Two upright channels form the fixed half of a forklift mast. Deep cross ties join them, but between two of these 571 mm of upright stands free. Two more ties, all alike, must keep the channels parallel there; the upper one also holds the lower end of light lamp brackets.

- The channels' rear flanges reach from x = ±262 to ±312 about the centre line. The tie lies on their rear faces.
- The moving mast passes 5 mm in front of those faces, so nothing may stand forward of them.
- Lift cylinders, 60 mm in diameter, stand at x = ±330, 38 mm behind the faces.
- Cables pass 30 mm behind the faces.
- 400 a year.

This is a plain bar, and its neighbours set most of it. It sits wholly behind the flanges, out of the moving mast's way. At 20 mm thick it leaves 10 mm before the cables.

The length is 590 mm. Each end laps 33 mm onto its flange, which gives room for a sound weld, and stays about 9 mm clear of the round cylinder beside it.

The deep ties do the heavy work, so a height of 30 mm is enough: 600 mm² of steel in line between the channels. S355 matches them for welding. The blank is laser cut along with the mast's other plates, needs no holes and is painted after welding.

CAD program (CadQuery, mm):

```python
"""Thin tie."""

import cadquery as cq

OUTER_TIE_T = 20
TIE_HALF = 295

result = cq.Workplane("XY").box(2 * TIE_HALF, OUTER_TIE_T, 30, centered=(True, True, False))
```
